- Joins a work cradle to the slewing ring of a welding positioner. Datum: turning axis; y across, z up.
- Ring: 1,070 outside; 36 M16 threads on a 910 circle, the first 5° from the y axis; two 12 mm pins at y = ±455, whose distance may be 1 mm out.
- Cradle: M20 screws at (±90, −370), (±90, −490), (±300, −400), (±255 and ±330, −60 and 270); 8 mm pins at (±140, −350). It lies flat over the ring's screws.
- Weld current passes from the cradle to a brush that runs on the ring side, between radii 144 and 195.
- Loads: 18 kN m of torque, 6 kN m of tilt.
- 40 a year.

The plate must be flat on both sides, conduct, and accept two pins whose distance varies.

It is flame-cut from 35 mm S355, pressed flat within 3 mm, then turned and ground on both faces to 29.5 mm, 1,080 mm across. Plate of 30 mm may come over 0.5 mm thin and some millimetres out of flat, and would not clean up. It stays unpainted, since the current crosses it. The 200 mm bore stops short of the brush's track.

The torque puts 18 kN m / 0.455 m / 36 = 1.1 kN on each M16. Counterbores 17 mm deep sink the heads 1 mm below the face, so the cradle lies flat, and leave 12.5 mm of steel under them.

One ring pin sits in a reamed hole and sets the place. The other sits in a slot along the line between them, with 1.5 mm either way, and only stops rotation.

The 14 M20 threads use the full thickness. The pin holes for the cradle are reamed to 8 mm.

The part in build123d (millimetres):

```python
"""Faceplate. The brief's y and z are x and y here; z = 0 is the face on the ring, and the cradle is on +z."""

import math
from collections import namedtuple
from functools import cache
from build123d import *

GRIND = 0.5  # the finished plate is so far under 30
EDGE_BREAK = 0.5
SLIP = 0.04
LEAD_IN = 0.5
FACE_D = 1080
FACE_T = 30 - GRIND
FACE_CIRCLE = 910
FACE_BORE, PIN_SLOT = 200, 3
CHEEK_Z = 105
THREADS = {3: (0.5, 3.4, 5.5, 2.5, 6.5), 4: (0.7, 4.5, 7, 3, 8), 5: (0.8, 5.5, 8.5, 4, 10), 6: (1, 6.6, 10, 5, 11),
           8: (1.25, 9, 13, 6, 15), 10: (1.5, 11, 16, 8, 18), 12: (1.75, 13.5, 18, 10, 20), 16: (2, 17.5, 24, 14, 26),
           20: (2.5, 22, 30, 17, 33), 24: (3, 26, 36, 19, 40)}
FINE_THREADS = {18: (1,), 30: (1,)}  # pitch only
THREADS |= FINE_THREADS
Pin = namedtuple("Pin", "name d length")
DOWEL = Pin("Dowel", 8, 40)
HEAVY_DOWEL = Pin("Dowel 12x36", 12, 36)


def both(v):
    return (-v, v)


def grid(xs, ys):
    return [(x, y) for x in xs for y in ys]


def row(count, pitch, first=0):
    return [first + pitch * k for k in range(count)]


def polar(r, degrees):
    return (r * math.cos(math.radians(degrees)), r * math.sin(math.radians(degrees)))


def circle_of(count, d, start=0):
    return [polar(d / 2, a) for a in row(count, 360 / count, start)]


Cut = namedtuple("Cut", "kind at d depth spots above cored run", defaults=(0, ((0, 0),), 0, 0, 0))


def tapped(at, size, depth, spots=((0, 0),)):
    return Cut("tap", at, size, depth, spots)


def cleared(at, size, depth, spots=((0, 0),)):
    return Cut("drill", at, THREADS[size][1], depth, spots)


def sunk(at, size, depth, spots):
    return Cut("sink", at, THREADS[size][4], depth, spots)


def reamed(at, depth, spots, pin=DOWEL):
    return Cut("ream", at, pin.d, depth, spots)


def cutter(cut):
    """The room that one hole of a feature takes; it is drilled three pitches deeper than it is tapped, and 3 deeper than it is reamed."""
    r, point = cut.d / 2, math.tan(math.radians(31))
    if cut.kind in ("tap", "ream"):
        core, deep = pilot_drill(cut) / 2, cut.depth + 3 * (THREADS[cut.d][0] if cut.kind == "tap" else 1)
        return turned([(0, cut.above), (r, cut.above), (r, -cut.depth), (core, -cut.depth), (core, -deep), (0, -deep - core * point * (cut.d < 25))])
    if cut.kind == "drill":
        return turned([(0, cut.above), (r, cut.above), (r, -cut.depth), (0, -cut.depth - r * point)])
    if cut.kind == "chamfer":
        return turned([(0, 0), (r + LEAD_IN, 0), (r, -LEAD_IN), (0, -LEAD_IN)])
    if cut.kind == "seat":
        return turned([(0, cut.above), (r + LEAD_IN + cut.above, cut.above), (r, -LEAD_IN), (r, -cut.depth), (0, -cut.depth)])
    with BuildPart() as tool:
        with BuildSketch(Plane.XY.offset(-cut.depth)):
            SlotCenterToCenter(cut.run, cut.d) if cut.run else Circle(r)
        extrude(amount=cut.depth + cut.above)
    return tool.part


def pilot_drill(cut):
    """The drill that goes before a tap or a reamer."""
    return round(cut.d - (THREADS[cut.d][0] if cut.kind == "tap" else 0 if cut.kind != "ream" else 0.2 if cut.d < 13 else 0.5), 2)


def machine(cuts):
    for cut in cuts:
        tool = cutter(cut)
        add([cut.at * Pos(x, y) * tool for x, y in cut.spots], mode=Mode.SUBTRACT)


def turned(profile, cuts=()):
    """A body of revolution about z through (r, z) corners; a third number rounds that corner."""
    with BuildPart() as part:
        with BuildSketch(Plane.XZ) as sketch:
            Polygon(*[p[:2] for p in profile], align=None)
            for r, z, radius in (p for p in profile if len(p) == 3):
                fillet(sketch.vertices().sort_by_distance((r, z, 0))[0], radius)
        revolve(axis=Axis.Z)
        machine(cuts)
    return part.part


def sleeve(bore, outer, z0, z1, lead=0.5):
    """The profile of a ring with lead-in chamfers."""
    a, b = bore / 2, outer / 2
    return [(a + lead, z0), (b - lead, z0), (b, z0 + lead), (b, z1 - lead), (b - lead, z1), (a + lead, z1), (a, z1 - lead), (a, z0 + lead)]


CRADLE_SPOTS = grid(both(90), (-370, -490)) + grid(both(300), [-400])
CHEEK_SPOTS = grid((255, 330), both(165))
FACE_SPOTS = circle_of(36, FACE_CIRCLE, 5)
CRADLE_DOWELS, RING_DOWELS = grid(both(140), [-350]), circle_of(2, FACE_CIRCLE)
RING_SLOT = Cut("pocket", Pos(0, 0, FACE_T), HEAVY_DOWEL.d + SLIP, FACE_T, RING_DOWELS[1:], run=PIN_SLOT)
FACE_SINKS = sunk(Pos(0, 0, FACE_T), 16, 17, FACE_SPOTS)
FACEPLATE_BORES = [FACE_SINKS, FACE_SINKS._replace(kind="chamfer")]
FACEPLATE_CUTS = [cleared(Pos(0, 0, FACE_T), 16, FACE_T, FACE_SPOTS), reamed(Pos(0, 0, FACE_T), FACE_T, CRADLE_DOWELS), reamed(Pos(0, 0, FACE_T), FACE_T, RING_DOWELS[:1], HEAVY_DOWEL),
                  tapped(Pos(0, 0, FACE_T), 20, FACE_T, CRADLE_SPOTS + [(s * y, CHEEK_Z + z) for s in both(1) for y, z in CHEEK_SPOTS])]


@cache
def make_faceplate():
    return turned(sleeve(FACE_BORE, FACE_D, 0, FACE_T, EDGE_BREAK), [*FACEPLATE_BORES, *FACEPLATE_CUTS, RING_SLOT])


result = make_faceplate()
```
